Design the right-hand gear housing of a robot's wheel drive. Z is the wheel axis, outward; the worm lies along X at Y 31.15. In mm, it holds:
- two wheel-shaft bushes, 14×10, from Z -5.6 and Z 8.6, with a 10×2 O-ring between; the wheel hub's 20 bore turns round the outer seat from Z 10.2 outward;
- a 55.5 worm wheel, Z -7.2 to 5.1, whose 19.2 bore turns on the housing;
- worm-shaft bushes, 9×4 from X 16 and 14×10 from X -30, with a 5.5×0.8 thrust pad from X 20.55 and an M5 end-play screw beyond;
- the motor flange, 58×30.3, at X -45, with a 1.5 gasket, four 3.5 screws on 48×20, and inside it the brush carrier, 43.2×26.4×1.5, its gear reaching X -32, and a wire grommet, 12.8 wide, from Y 51.55;
- a 64.3 cover at Z -12.6, with 5 wide tabs at 30, 90, 210 and 330°;
- three M6 inserts, 8.2 across, up to Z 7.5, at radius 45.5 and -7, 90 and 187°.

Loads: 100 N at Z 40.3, 9.8 N m about Z, 360 N along the worm. Splashes. 20,000 a year.

The housing ties two crossed axes together, so I want as many seats as possible from one piece of tool steel. It is moulded in glass-filled PBT, which is stiff and takes up little water. The mould opens along Z. One slide from the motor end forms the carrier's seat, both worm-shaft bush seats and the worm's bore, so these stay in line. The notch for the cover's tab at 90° is an undercut, 0.9 mm deep, between the rim and the worm's tube, and neither mould half nor this slide can release it. So a second, small slide along Y forms it. Its way out is free, since the notch ends at Z -8.4 and the tube above it reaches down only to Z -7.4. The slide draws back 2 mm before the housing is pushed off along Z, and it spares a milling cut in each of 20,000 housings a year.

The wheel's 100 N acts about 33 mm outside the back wall and bends it with 3.3 N m. That wall is 2.5 mm thick and grows to 4.4 mm round the boss, whose outer root has a 1 mm radius. Inside, the boss is 19 mm across and carries the worm wheel.

The motor flange seats on four lands 1.15 mm high, which leave room for a gasket between them. The end lugs stand on arms with two gussets and a cored pocket, to avoid thick sections. The inserts are moulded in round a collar. Only the M5 thread for the end-play screw is cut afterwards.

The model, in FreeCAD:

```python
"""Right housing, in the brief's axes.

The motor side is drawn in the motor's frame: its Z runs along the worm toward the motor, which is -X here, and its X is the wheel axis.
"""

import math
import FreeCAD as App
import Part
from FreeCAD import Vector

DRAFT = 1
CORE_DRAFT = 0.6
SHUT_OFF = 3.5  # the lean of an edge along which the mould's halves shut on each other
MODULE = 0.7
TEETH = 77
WORM_D = 8.2
LEAD_ANGLE = math.degrees(math.asin(MODULE / WORM_D))
LEAD = math.pi * MODULE / math.cos(math.radians(LEAD_ANGLE))
GEAR_R = TEETH * LEAD / (2 * math.pi)
CENTRES = GEAR_R + WORM_D / 2
WORM_HALF = 10
DRUM_R = 32.3
RIM_R = 32.15
RIM_Z, RIM_SEAT_Z = -12.6, -8.4
BACK_Z = 7.8
CROWN_R, CROWN_Z = 12, 9.7  # the back wall thickens to 4.4 round the boss, which carries the overhung wheel
CHAMBER_R, CHAMBER_Z = 29.5, 5.3
RELIEF_R, RELIEF_Z, RELIEF_SLOPE = 33.9, -7.8, 14  # room for the cover's skirt
BOSS_R, BOSS_IN, BOSS_OUT, BOSS_ROOT = 9.5, -5.6, 18.6, 1
GLAND_D, GLAND_W, LIP_D = 13.2, 2.7, 10.3  # squeezes an O-ring 10 x 2 by a fifth
TUBE_TIP, TUBE_TIP_R, TUBE_STEP, TUBE_R, NECK_R = -29.5, 6.3, 3, 7.4, 8.7
WORM_BORE_R, WORM_BORE_END = 5.3, -13.9
FIN_T = 3
LUG_CIRCLE_R, LUG_ANGLES, LUG_R, LUG_T = 45.5, (-7, 90, 187), 6.4, 7.4
ARM_ROOT_X, ARM_ROOT_Y, GUSSET_Z, ARM_WALL = 28, (-13, 4.5), -6, 2
RIDGE_Z, RIDGE_EDGE = (-6, 4.5), 2.5
RIDGE = [(-5, 53), (-24.5, 59.6)]  # its crest, from the lug to the knee
HOOD = [(-7.5, 37), (-7.5, 50), (-18.5, 56.8), (-24.5, 50.5), (-24.5, 37)]
HOOD_Z = -14.5  # the hood's facet toward the can is at 65 degrees to the ridge
HOOD_POCKET = [(-9.6, 41), (-9.6, 48.8), (-18.1, 54.1), (-22, 50), (-22, 41)]
BOX_R, BOX_W, BOX_FRONT = 20.5, 30, 23
SCREW_BOSS_W, SCREW_BOSS_L, SCREW_BOSS_FRONT = 28, 55.4, 33
FLANGE_W, FLANGE_L, FLANGE_R, FLANGE_FRONT, CAN_START = 30.3, 58, 4, 39.5, 45
SCREW_PATTERN = (20, 48)
SCREW_PILOT_D, SCREW_PILOT_DEPTH, SCREW_RELIEF = 2.9, 9.5, (3.7, 0.6)
LAND_D, LAND_H = 5.6, 1.15  # the can's flange seats on four lands and squeezes the gasket by 23 %
MOUTH = CAN_START - LAND_H
ROOM_R, ROOM_W, ROOM_FRONT = 18.5, 25.8, 25.2
CHANNEL_W, CHANNEL_L, CHANNEL_FRONT, SLOT_W, SLOT_FRONT = 11.4, 52, 35.2, 5, 23.6
WIRE_WAY = [(10.6, 16), (5, 24.4)]  # one side of the flare that leads the wires past the upper brush
CRIMP_ANGLES, CRIMP_W, CRIMP_Z, CRIMP_DEPTH = (30, 90, 210, 330), 5, -10.6, 0.8
WORM_CRIMP = CRIMP_ANGLES[1]
CRIMP_PLAY = 0.15  # beside a tab's root; its groove widens from there
RIM_EDGE = 1.3  # the rim's chamfer holds the cover's sealant
INSERT_D = 8.2
INSERT_COLLAR = (10, 2.4)
END_PLAY_THREAD = 5
TIP_BUSH = (5, 9, 4)
MID_BUSH = (10, 14, 10)
OUTPUT_BUSH = (10, 14, 10)
TIP_BUSH_AT, MID_BUSH_AT, OUTER_BUSH_AT = -20, 20, BOSS_OUT - OUTPUT_BUSH[2]
LIP_Z = BOSS_IN + OUTPUT_BUSH[2]
BUSH_PRESS = 0.03  # each seat is this much tighter than the bush's own oversize makes it: 0.5 % of strain in all
PAD_D, PAD_T = 5.5, 0.8  # hard, greased discs: the shaft's domed ends push on them with 360 N at stall
END_PLAY = 0.1
END_PLAY_RANGE = 0.5
SHAFT_TIP = TIP_BUSH_AT - END_PLAY_RANGE
TIP_PAD_AT = SHAFT_TIP - END_PLAY / 2 - PAD_T
PLAIN_PRESS = 0.04
CARRIER_R = 21.6
CARRIER_W = 26.4
CARRIER_T = 1.5
CARRIER_FACE = MOUTH - CARRIER_T
GROMMET_W = 12.8
GROMMET_Y = 20.4
MOTOR = App.Placement(Vector(0, CENTRES, 0), App.Rotation(Vector(0, 1, 0), -90))  # the motor's frame in the housing's


def polar(r, degrees):
    return r * math.cos(math.radians(degrees)), r * math.sin(math.radians(degrees))


def lean(height, degrees=DRAFT):
    return abs(height) * math.tan(math.radians(degrees))


def joined(*bodies):
    body = bodies[0]
    for other in bodies[1:]:
        body = body.fuse(other).removeSplitter()
    return body


def outline(points, corner=0, z=0):
    """A polygon; a third number in a point is the radius of that corner."""
    places = [Vector(p[0], p[1], z) for p in points]
    bends = []
    for i, p in enumerate(places):
        radius = points[i][2] if len(points[i]) > 2 else corner
        if not radius:
            bends.append((p,))
            continue
        a = (places[i - 1] - p).normalize()
        b = (places[(i + 1) % len(places)] - p).normalize()
        half = a.getAngle(b) / 2
        middle = (a + b).normalize()
        reach = radius / math.tan(half)
        bends.append((p + a * reach, p + middle * (radius / math.sin(half) - radius), p + b * reach))
    edges = []
    for bend, following in zip(bends, bends[1:] + bends[:1]):
        if len(bend) == 3:
            edges.append(Part.Arc(*bend).toShape())
        edges.append(Part.LineSegment(bend[-1], following[0]).toShape())
    return Part.Wire(edges)


def inset(points, distance):
    """A polygon with each of its sides moved inward."""
    corners = [Vector(x, y, 0) for x, y in points]
    before, after = corners[-1:] + corners[:-1], corners[1:] + corners[:1]
    turn = sum(a.x * b.y - b.x * a.y for a, b in zip(corners, after))
    axis = Vector(0, 0, math.copysign(1, turn))
    moved = []
    for a, p, b in zip(before, corners, after):
        m = axis.cross(p - a).normalize()
        n = axis.cross(b - p).normalize()
        q = p + (m + n) * (distance / (1 + m.dot(n)))
        moved.append((q.x, q.y))
    return moved


def upright(points):
    """A face in the XZ plane."""
    return Part.Face(outline(points)).rotated(Vector(0, 0, 0), Vector(1, 0, 0), 90)


def turned(points):
    """The body of revolution about Z of a half section (radius, z)."""
    return upright(points).revolve(Vector(0, 0, 0), Vector(0, 0, 1), 360)


def oval(r, width, corner=0, z=0):
    """A circle with two flats: the section of the can."""
    side, x = width / 2, width / 2 - corner
    y = math.sqrt((r - corner) ** 2 - x**2)
    end_x, end_y = x * r / (r - corner), y * r / (r - corner)
    half = math.atan2(y, x) / 2
    mid_x, mid_y = x + corner * math.cos(half), y + corner * math.sin(half)
    edges = []
    for s in (1, -1):
        edges.append(Part.Arc(Vector(s * end_x, s * end_y, z), Vector(0, s * r, z), Vector(-s * end_x, s * end_y, z)).toShape())
        if corner:
            edges.append(Part.Arc(Vector(-s * end_x, s * end_y, z), Vector(-s * mid_x, s * mid_y, z), Vector(-s * side, s * y, z)).toShape())
        edges.append(Part.LineSegment(Vector(-s * side, s * y, z), Vector(-s * side, -s * y, z)).toShape())
        if corner:
            edges.append(Part.Arc(Vector(-s * side, -s * y, z), Vector(-s * mid_x, -s * mid_y, z), Vector(-s * end_x, -s * end_y, z)).toShape())
    return Part.Wire(edges)


def crowned(width, y0, y1, corner, z):
    """A rounded rectangle whose two ends fall away from the parting at x = 0."""
    x, fall = width / 2, lean(width / 2)
    return outline([(x, y0 + fall, corner), (x, y1 - fall, corner), (0, y1), (-x, y1 - fall, corner), (-x, y0 + fall, corner), (0, y0)], z=z)


def tapered(points, start, height, corner=0, draft=DRAFT):
    """A convex polygon at z = start, raised or sunk with draft."""
    fall = lean(height, draft)
    end = inset(points, fall)
    if corner:
        return Part.makeLoft([outline(points, corner, start), outline(end, corner - fall, start + height)], True, True)
    low = [Vector(x, y, start) for x, y in points]
    high = [Vector(x, y, start + height) for x, y in end]
    loops = [low + low[:1], high + high[:1]]
    for i in range(len(low)):
        loops.append([low[i - 1], low[i], high[i], high[i - 1], low[i - 1]])
    return Part.Solid(Part.Shell([Part.Face(Part.makePolygon(loop)) for loop in loops]))


def drafted(points, *heights, corner=0):
    """A polygon on the parting plane, raised with draft to each of the heights."""
    return joined(*[tapered(points, 0, height, corner) for height in heights])


def drafted_lug(x, y, *heights):
    """A lug's disc on the parting plane, raised with draft to each of the heights."""
    return joined(*[Part.makeCone(LUG_R, LUG_R - lean(height), abs(height), Vector(x, y, 0), Vector(0, 0, math.copysign(1, height)))
                    for height in heights])


def block(section, front, shoulder=0):
    """A motor section, drawn from the mouth to a front face that has draft to both sides of the parting."""
    body = Part.Face(section).extrude(Vector(0, 0, front - section.Vertexes[0].Z))
    if shoulder:
        body = body.makeFillet(shoulder, [e for e in body.Edges if e.CenterOfMass.z < front + 0.01])
    roof = [(0, front + 0.01), (20, front + 0.01 + lean(20)), (20, 0), (-20, 0), (-20, front + 0.01 + lean(20))]
    return body.cut(upright(roof).translated(Vector(0, -40, 0)).extrude(Vector(0, 80, 0)))


def screw_places():
    return [(i * SCREW_PATTERN[0] / 2, j * SCREW_PATTERN[1] / 2) for j in (1, -1) for i in (1, -1)]


def lug_places():
    return [polar(LUG_CIRCLE_R, angle) for angle in LUG_ANGLES]


def insert_collar():
    """Half section of the collar by which an insert is anchored in the middle of its lug."""
    low, high, r = (LUG_T - INSERT_COLLAR[1]) / 2, (LUG_T + INSERT_COLLAR[1]) / 2, INSERT_COLLAR[0] / 2
    return [(INSERT_D / 2, low), (r - 0.2, low), (r, low + 0.2), (r, high - 0.2), (r - 0.2, high), (INSERT_D / 2, high)]


def lug_arm(angle):
    """An end lug on its arm: two gussets toward the cover, and a pocket between them."""
    x, y = polar(LUG_CIRCLE_R, angle)
    way, (low, high) = math.copysign(1, x), ARM_ROOT_Y
    plan = [(x + way * 1.2, y + LUG_R - 0.2), (way * ARM_ROOT_X, high), (way * ARM_ROOT_X, low), (x + way * 0.4, y - LUG_R + 0.1)]
    arm = joined(drafted_lug(x, y, LUG_T, GUSSET_Z), drafted(plan, LUG_T, GUSSET_Z))
    slope = [(x + way * 9, 0), (x + way, 0), (way * (DRUM_R + 1), GUSSET_Z - 0.2), (x + way * 9, GUSSET_Z - 1)]
    arm = arm.cut(upright(slope).translated(Vector(0, -30, 0)).extrude(Vector(0, 60, 0)))
    return arm.cut(arm_pocket(angle))


def arm_pocket(angle):
    x, y = polar(LUG_CIRCLE_R, angle)
    way, (low, high) = math.copysign(1, x), ARM_ROOT_Y
    half = LUG_R - ARM_WALL
    plan = [(way * 26, low + ARM_WALL), (x, y - half), (x, y + half), (way * 26, high - ARM_WALL)]
    pocket = tapered(plan, -7, 7 + LUG_T - 2.5)
    return pocket.cut(Part.makeCone(LUG_R - 0.4, LUG_R, 6, Vector(x, y, 0)))


def lands():
    return [Part.makeCylinder(LAND_D / 2, LAND_H, Vector(x, y, MOUTH)) for x, y in screw_places()]


def housing_body():
    """The right housing as the two mould halves and a small slide for the notch at 90 degrees form it, before the motor-end slide's core hollows the motor side."""
    top = CENTRES + FLANGE_L / 2
    crest = [*RIDGE, (-MOUTH + 2, top - 0.3), (-MOUTH + 2, 40), (RIDGE[0][0], 37)]
    ridge = drafted(crest, RIDGE_Z[0], RIDGE_Z[1] - 1)
    top_edges = [e for e in ridge.Edges if e.CenterOfMass.z > RIDGE_Z[1] - 1.01]
    ridge = ridge.makeFillet(RIDGE_EDGE, [max(top_edges, key=lambda e: e.CenterOfMass.y)])
    ridge = joined(ridge, drafted([(2, 37), (2, LUG_CIRCLE_R + 5), (RIDGE[0][0] - 2, RIDGE[0][1] + 0.3), (RIDGE[0][0] - 2, 37)], RIDGE_Z[1] - 1.3))

    tube = [(0, TUBE_TIP), (TUBE_TIP_R, TUBE_TIP + 0.15, 0.8), (TUBE_R, TUBE_STEP), (NECK_R - 0.3, TUBE_STEP + 0.4), (NECK_R, BOX_FRONT + 1), (0, BOX_FRONT + 1)]
    motor_side = joined(
        turned(tube),
        block(oval(BOX_R, BOX_W, z=FLANGE_FRONT + 1), BOX_FRONT, 2.5),
        block(crowned(SCREW_BOSS_W, -SCREW_BOSS_L / 2, SCREW_BOSS_L / 2, 3, FLANGE_FRONT + 1), SCREW_BOSS_FRONT),
        block(crowned(CHANNEL_W + 3.6, -SCREW_BOSS_L / 2 + 0.4, 0, 1, FLANGE_FRONT + 1), BOX_FRONT + 4),
        block(crowned(FLANGE_W, -FLANGE_L / 2, FLANGE_L / 2, FLANGE_R, MOUTH), FLANGE_FRONT),
        *lands(),
    )

    worm_lug = joined(drafted_lug(0, LUG_CIRCLE_R, LUG_T),
                      drafted([(-4, LUG_CIRCLE_R - 12), (4, LUG_CIRCLE_R - 12), (4, LUG_CIRCLE_R - 2), (-4, LUG_CIRCLE_R - 2)], LUG_T))
    housing = joined(
        motor_side.transformed(MOTOR.toMatrix()),
        ridge,
        drafted(HOOD, HOOD_Z, corner=0.8),
        drafted([(-TUBE_TIP - 0.4, 35), (-TUBE_TIP - 0.4, 38.6), (3, LUG_CIRCLE_R + 5.3), (0, 35)], FIN_T),
        worm_lug,
        *[lug_arm(angle) for angle in LUG_ANGLES[::2]],
        drafted([(-MOUTH + 0.4, -0.2), (-ARM_ROOT_X, 3), (-ARM_ROOT_X, 6), (-MOUTH + 0.4, 6)], LUG_T - 0.4),
    )

    # gear chamber: the motor side is cut back round the cover and behind the back wall
    housing = housing.cut(turned([(0, RELIEF_Z), (RELIEF_R, RELIEF_Z), (RELIEF_R + lean(9, RELIEF_SLOPE), RELIEF_Z - 9), (0, RELIEF_Z - 9)]))
    housing = housing.cut(turned([(0, RELIEF_Z), (CHAMBER_R + 0.3, RELIEF_Z), (CHAMBER_R + 0.3 + lean(25), 17), (0, 17)]))
    housing = joined(housing, turned([
        (0, CROWN_Z), (CROWN_R, CROWN_Z), (DRUM_R - lean(BACK_Z), BACK_Z, 1.5), (DRUM_R, 0), (RIM_R, RIM_SEAT_Z),
        (RIM_R, RIM_Z + RIM_EDGE), (RIM_R - RIM_EDGE, RIM_Z), (CHAMBER_R + 0.15, RIM_Z), (CHAMBER_R - 0.15, CHAMBER_Z, 0.8), (0, CHAMBER_Z)]))

    # output boss: a bush from each end against a shoulder; between them a lip and the O-ring's gland
    housing = joined(housing, turned([
        (0, BOSS_IN), (BOSS_R - 0.5, BOSS_IN), (BOSS_R - lean(CHAMBER_Z - BOSS_IN, CORE_DRAFT), BOSS_IN + 0.4), (BOSS_R, CHAMBER_Z, BOSS_ROOT / 2), (CROWN_R - 1, CHAMBER_Z),
        (CROWN_R - 1, CROWN_Z), (BOSS_R, CROWN_Z, BOSS_ROOT), (BOSS_R - lean(BOSS_OUT - CROWN_Z), BOSS_OUT, 0.5), (0, BOSS_OUT)]))
    seat_r, gland, lead_in = (OUTPUT_BUSH[1] - BUSH_PRESS) / 2, OUTER_BUSH_AT - GLAND_W, 2.5
    housing = housing.cut(turned([
        (0, BOSS_IN), (seat_r + 0.25, BOSS_IN), (seat_r, BOSS_IN + lead_in), (seat_r, LIP_Z), (LIP_D / 2, LIP_Z),
        (LIP_D / 2 + 0.05, gland), (GLAND_D / 2 - lean(GLAND_W / 2), gland), (GLAND_D / 2 + lean(GLAND_W / 2), OUTER_BUSH_AT), (seat_r, OUTER_BUSH_AT),
        (seat_r, BOSS_OUT - lead_in), (seat_r + 0.25, BOSS_OUT), (0, BOSS_OUT)]))

    housing = housing.cut(hood_pocket())
    for angle in CRIMP_ANGLES:
        housing = housing.cut(crimp_groove(angle))
    lug_hole = turned([(0, -LUG_T), (INSERT_D / 2, -LUG_T), *insert_collar(), (INSERT_D / 2, LUG_T + 1), (0, LUG_T + 1)])
    for x, y in lug_places():
        housing = housing.cut(lug_hole.translated(Vector(x, y, 0)))
    return housing.removeSplitter()


def hood_pocket():
    """Cores out the ridge and the hood from the wheel's side."""
    return tapered(HOOD_POCKET, RIDGE_Z[1], HOOD_Z + 2 - RIDGE_Z[1], 1)


def crimp_groove(angle):
    """A groove along the drum, or a short notch beside the worm's tube; a tab of the cover is bent in behind its end."""
    def section(z):
        flare = lean(min(z, 0) - CRIMP_Z, SHUT_OFF) + lean(max(z, 0), CORE_DRAFT)  # the sides lean more up to the parting
        floor, back, half = RIM_R - CRIMP_DEPTH - 0.1 - lean(z - CRIMP_Z, CORE_DRAFT), DRUM_R + 0.4 + flare, CRIMP_W / 2 + CRIMP_PLAY + flare
        return outline([(floor, -half), (back, -half), (back, half), (floor, half)], z=z)
    heights = (CRIMP_Z, RIM_SEAT_Z) if angle == WORM_CRIMP else (CRIMP_Z, 0, BACK_Z + 1)
    groove = Part.makeLoft([section(z) for z in heights], True, True)
    return groove.rotated(Vector(0, 0, 0), Vector(0, 0, 1), angle)


def oval_core(r, width, front):
    """An oval with corners of 1, sunk with draft from the mouth to its front."""
    fall = lean(front - MOUTH, CORE_DRAFT)
    return Part.makeLoft([oval(r, width, 1, MOUTH), oval(r - fall, width - 2 * fall, 1 - fall, front)], True, True)


def motor_room():
    """What the motor-end slide's core forms, in the housing's frame: the mouth, the wire channel, the bush seats and the worm's bore."""
    mid_end, tip_end = MID_BUSH_AT + MID_BUSH[2], TIP_BUSH_AT + TIP_BUSH[2]
    mid_r, tip_r = ((bush[1] - BUSH_PRESS) / 2 for bush in (MID_BUSH, TIP_BUSH))
    channel = [(x * CHANNEL_W / 2, y * CHANNEL_L / 2) for x, y in ((1, 1), (-1, 1), (-1, -1), (1, -1))]
    wire_way = [*WIRE_WAY, *[(-x, y) for x, y in WIRE_WAY[::-1]]]
    slot = [(-3.8, CHANNEL_L / 2 - 0.5), (SLOT_W - 3.5, CHANNEL_L / 2 - 0.5), (SLOT_W - 3.5, ROOM_R - 4), (-3.8, ROOM_R - 4)]
    lower_slot = [(-5, 0), (5, 0), (5, -CHANNEL_L / 2 + 1), (-5, -CHANNEL_L / 2 + 1)]
    room = joined(
        oval_core(ROOM_R, ROOM_W, ROOM_FRONT),
        tapered(channel, MOUTH, CHANNEL_FRONT - MOUTH, 1, CORE_DRAFT),
        oval_core(ROOM_R + 1.8, ROOM_W - 1.8, CHANNEL_FRONT),
        tapered(wire_way, MOUTH, CHANNEL_FRONT - MOUTH, draft=CORE_DRAFT),
        tapered(slot, MOUTH, SLOT_FRONT - MOUTH, 1, CORE_DRAFT),
        tapered(lower_slot, MOUTH, ROOM_FRONT + 1 - MOUTH, 1, CORE_DRAFT),
    )
    wall = [(0, -20), (RELIEF_R + 1.8 + lean(RELIEF_Z + 20, RELIEF_SLOPE), -20), (RELIEF_R + 1.4, RELIEF_Z + 1.8), (DRUM_R - 0.2, RELIEF_Z + 5.5), (DRUM_R - 0.2, 20), (0, 20)]
    room = room.cut(turned(wall).transformed(MOTOR.inverse().toMatrix()))
    room = room.cut(turned([(0, ROOM_FRONT - 1), (mid_r + 2.6, ROOM_FRONT - 1), (mid_r + 2.3, mid_end + 0.5), (0, mid_end + 0.5)]))
    bore = turned([
        (0, mid_end + 1), (mid_r + 0.5, mid_end + 1), (mid_r + 0.5, mid_end + 0.5), (mid_r, mid_end), (mid_r, MID_BUSH_AT),
        (WORM_BORE_R + 0.15, MID_BUSH_AT), (WORM_BORE_R - 0.2, WORM_BORE_END), (tip_r + 0.15, WORM_BORE_END), (tip_r, tip_end), (tip_r, TIP_BUSH_AT),
        (PAD_D / 2 + 0.15, TIP_BUSH_AT), (PAD_D / 2 + 0.15, TIP_PAD_AT - END_PLAY_RANGE), (0, TIP_PAD_AT - END_PLAY_RANGE)])
    lips = [(x * WORM_BORE_R, y) for x, y in ((1, 0), (-1, 0), (-1, -3.1), (1, -3.1))]  # squares off the window's edges
    room = joined(
        room,
        bore,
        tapered(lips, mid_end, -WORM_HALF - 1 - mid_end, draft=CORE_DRAFT / 2),
        Part.Face(oval(CARRIER_R - PLAIN_PRESS / 2, CARRIER_W - PLAIN_PRESS, 1, MOUTH)).extrude(Vector(0, 0, -CARRIER_T)),
        Part.makeBox(GROMMET_W, 2 * (FLANGE_L / 2 - GROMMET_Y), CARRIER_T, Vector(-GROMMET_W / 2, GROMMET_Y, CARRIER_FACE)),
    )
    for d, depth in ((SCREW_PILOT_D, SCREW_PILOT_DEPTH), SCREW_RELIEF):
        room = joined(room, *[Part.makeCylinder(d / 2, depth, Vector(x, y, CAN_START - depth)) for x, y in screw_places()])
    return room.transformed(MOTOR.toMatrix())


def make_right_housing():
    housing = housing_body().cut(motor_room())
    # M5 for the end-play screw
    thread = Part.makeCylinder(END_PLAY_THREAD / 2, TIP_PAD_AT - TUBE_TIP + 1, Vector(0, 0, TUBE_TIP - 1))
    return housing.cut(thread.transformed(MOTOR.toMatrix())).removeSplitter()


result = make_right_housing()
Part.show(result)
```
